- Job: carry the main board above the battery, and guide and hold down the pack.
- Datum: middle of the bay's inside floor; y forward, z up. Inside, the bay is 64 x 95 mm.
- Floor bosses for 2 mm screws: (±25, ±36), tops at z = 7.
- Pack: 35 x 85 x 20 mm, 112 g, underside at z = 5.3, centred on y = 3.6; slides in from the rear.
- Main board: 58 x 56 mm, screw holes at (±25, ±24), underside at z = 37.1.
- Switch board: 10 x 58 x 1.2 mm, long side along y, centred on (25, 0), underside at z = 8.4. Its lead, four 0.9 mm wires from the main board, passes the plate at (25, 16.5) and is laid in from the side.
- A mated plug pair, 12 x 30 x 6 mm, lies on the pack, kept apart from the board. Its 2.4 mm wires rise to the board and need strain relief.
- Rear door: 39.5 mm wide; 3.2 mm hinge pins beyond its ends at y = -46, z = 1.8 must not lift. The shut door needs a stop.
- Pack load: 3.3 N any way.
- 200,000 a year.

So many small jobs in one place suit a single ABS moulding, drawn straight up and down.

A 1.4 mm plate lies 0.6 mm above the pack. Four hollow columns reach down to the floor bosses, so short 6 mm screws hold it from above. Four 4.4 mm posts carry the board.

Two guides leave the pack 0.6 to 0.8 mm on each side and flare to the doorway's width over 11 mm, so the pack finds its way in. Their toes end 0.2 mm above the door's hinge pins and keep them down. The plate's rear ends stop the shut door.

A hood raised from the plate forms the plug's pocket, 28.4 mm wide and 6.7 mm high, open to the rear. It keeps the plug off the board's solder joints. The wires leave through a notch beside a 2.6 mm post, to which they are tied, so a pull on the plug does not reach the joints.

The part in CadQuery (millimetres):

```python
"""Platform. x and y are the brief's; z counts from the shells' seam, 44.6 mm above the bay's inside floor."""

import math
import cadquery as cq


def tan(angle):
    return math.tan(math.radians(angle))


WALL = 1.4
PILOT_D, CLEAR_D, BOSS_D, WELL_D = 1.6, 2.3, 4.4, 4.6
BELLY = -46
BAY_L = 98
BAY_DRAFT = 4
FLOOR = BELLY + WALL
PLATFORM_SCREWS = [(x, y) for x in (-25, 25) for y in (-36, 36)]
FLOOR_BOSS_TOP = FLOOR + 7
BATTERY = (35, 85, 20)
BATTERY_Z = FLOOR + 5.3
BATTERY_PLAY = 0.6
DOOR_W = 39.5
KNUCKLE_R = 3.2
DOOR_PIN_D = 3.2
DOOR_GAP = 0.3
HINGE_Y, HINGE_Z = -BAY_L / 2 + KNUCKLE_R - 0.2, BELLY + KNUCKLE_R
PLATFORM, PLATFORM_Z, GUIDE_X = (60, 84), BATTERY_Z + BATTERY[2] + BATTERY_PLAY, BATTERY[0] / 2 + BATTERY_PLAY
GUIDE_FLARE = 11
POWER_WIRE = 2.4
HOOD_XS, HOOD_YS, HOOD_Z = (-16.7, 11.7), (-38, 7), -12  # the plug's pocket over the pack, shut off from the main board
TIE_Y = -37
TIE_POST = 2.6
MAIN_BOARD_Z = -7.5
MAIN_SCREWS = [(x, y) for x in (-25, 25) for y in (-24, 24)]
SWITCH_PAD_Y = 16.5


def post(x, y, d, tip, root, draft=0.7):
    """A round post, d across at the height tip, that thickens toward the height root."""
    high = abs(root - tip)
    if draft:
        boss = cq.Solid.makeCone(d / 2, d / 2 + high * tan(draft), high)
    else:
        boss = cq.Solid.makeCylinder(d / 2, high)
    return boss.moved(cq.Plane((x, y, tip), (0.8, 0.6, 0), (0, 0, root - tip)).location)


def pad(x, y, length, width, tip, root, draft=1.0):
    """A block, length x width at the height tip, that thickens toward root."""
    high = abs(root - tip)
    grow = high * tan(draft)
    return (
        cq.Workplane(cq.Plane((x, y, root), (1, 0, 0), (0, 0, tip - root)))
        .rect(length + 2 * grow, width + 2 * grow)
        .extrude(high, taper=draft)
    )


def pilot(x, y, mouth, end, d=PILOT_D):
    """A tapping screw's hole from the height mouth to end, drafted about its nominal size."""
    return post(x, y, d - abs(end - mouth) * tan(0.6), end, mouth, 0.6)


def plate(x, y, length, width, radius=0.0):
    """A piece of the platform's thickness, centred on x and y; radius rounds its corners."""
    block = cq.Workplane("XY", origin=(x, y, PLATFORM_Z)).rect(length, width).extrude(WALL)
    return block.edges("|Z").fillet(radius) if radius else block


def platform_wells():
    return [post(x, y, WELL_D + 0.4, FLOOR_BOSS_TOP + WALL, PLATFORM_Z + WALL, 1) for x, y in PLATFORM_SCREWS]


def plug_room(wall=0.0):
    """The pocket that the battery's plug is tucked into, open toward the door. With wall: the hood over it."""
    (left, right), (rear, front) = HOOD_XS, HOOD_YS
    rear, front = rear if wall else rear - 12, front + wall
    return pad((left + right) / 2, (rear + front) / 2, right - left + 2 * wall, front - rear, HOOD_Z + wall, PLATFORM_Z - (0 if wall else 0.1))


def lead_notch():
    """The supply pair rises through the hood here, beside the tie's post."""
    return pad(HOOD_XS[1] - POWER_WIRE - 0.4, HOOD_YS[0], 2 * POWER_WIRE + 0.4, 9, HOOD_Z + WALL + 0.5, HOOD_Z - 0.5)


def battery_guide():
    """A guide keeps the pack straight. Its mouth flares to the doorway's width, where its toe holds the door's pin down."""
    foot, toe, mouth = HINGE_Z + KNUCKLE_R + 0.2, HINGE_Z + DOOR_PIN_D / 2 + 0.2, DOOR_W / 2 + DOOR_GAP
    line = [(mouth, -60), (mouth, HINGE_Y + 2), (GUIDE_X, HINGE_Y + 2 + GUIDE_FLARE), (GUIDE_X, 50)]
    sections = []
    for z, half in ((toe, 0.5), (PLATFORM_Z, 0.5 + (PLATFORM_Z - toe) * tan(0.7))):
        outline = [(x + 0.75 + half, y, z) for x, y in line] + [(x + 0.75 - half, y, z) for x, y in line[::-1]]
        sections.append(cq.Wire.makePolygon(outline, close=True))
    side_view = [(door_y(PLATFORM_Z), PLATFORM_Z), (HINGE_Y - 1, toe), (HINGE_Y + 1.4, toe), (HINGE_Y + 1.8, foot), (39, foot), (40, PLATFORM_Z)]
    return cq.Workplane(obj=cq.Solid.makeLoft(sections, True)).intersect(
        cq.Workplane("YZ").polyline(side_view).close().extrude(30)
    )


def door_y(z):
    """The shut door's rim at a height."""
    return HINGE_Y - (z - HINGE_Z) * tan(BAY_DRAFT)


top = PLATFORM_Z + WALL
rim = door_y(PLATFORM_Z)
platform = (
    plate(0, 0, *PLATFORM, 5)
    .union(plate(0, rim + 5, DOOR_W + 5, 10))  # its ends stop the shut door
    .cut(plate(0, rim, 2 * GUIDE_X - 2.4, 17))  # for the battery's leads
    .cut(plate(PLATFORM[0] / 2, SWITCH_PAD_Y - 1, 17, 10, 2))  # the switch lead is laid in from the side
    .cut(plate(-7, 25, 8, 16, 2))
    .cut(plate(7, 25, 8, 16, 2))
)

platform = (
    platform.union(plug_room(WALL))
    .union(post(HOOD_XS[1] + TIE_POST / 2, TIE_Y, TIE_POST - 0.1, HOOD_Z + 8, PLATFORM_Z, 0.6))
    .cut(plug_room())
    .cut(lead_notch())
)

guide = battery_guide()
platform = platform.union(guide).union(guide.mirror("YZ"))

for x, y in PLATFORM_SCREWS:
    platform = platform.union(post(x, y, WELL_D + 2.6, FLOOR_BOSS_TOP, PLATFORM_Z, 1))
    platform = platform.union(
        pad(math.copysign(GUIDE_X + 2.8, x), y, 3, 1.2, FLOOR_BOSS_TOP + 0.5, PLATFORM_Z, draft=0.7)
    )  # ties to the guides
for x, y in MAIN_SCREWS:
    platform = platform.union(post(x, y, BOSS_D, MAIN_BOARD_Z, top))

for well in platform_wells():
    platform = platform.cut(well)
for x, y in PLATFORM_SCREWS:
    platform = platform.cut(post(x, y, CLEAR_D, FLOOR_BOSS_TOP, top, 0))
for x, y in MAIN_SCREWS:
    platform = platform.cut(pilot(x, y, MAIN_BOARD_Z, MAIN_BOARD_Z - 8))

result = platform
```
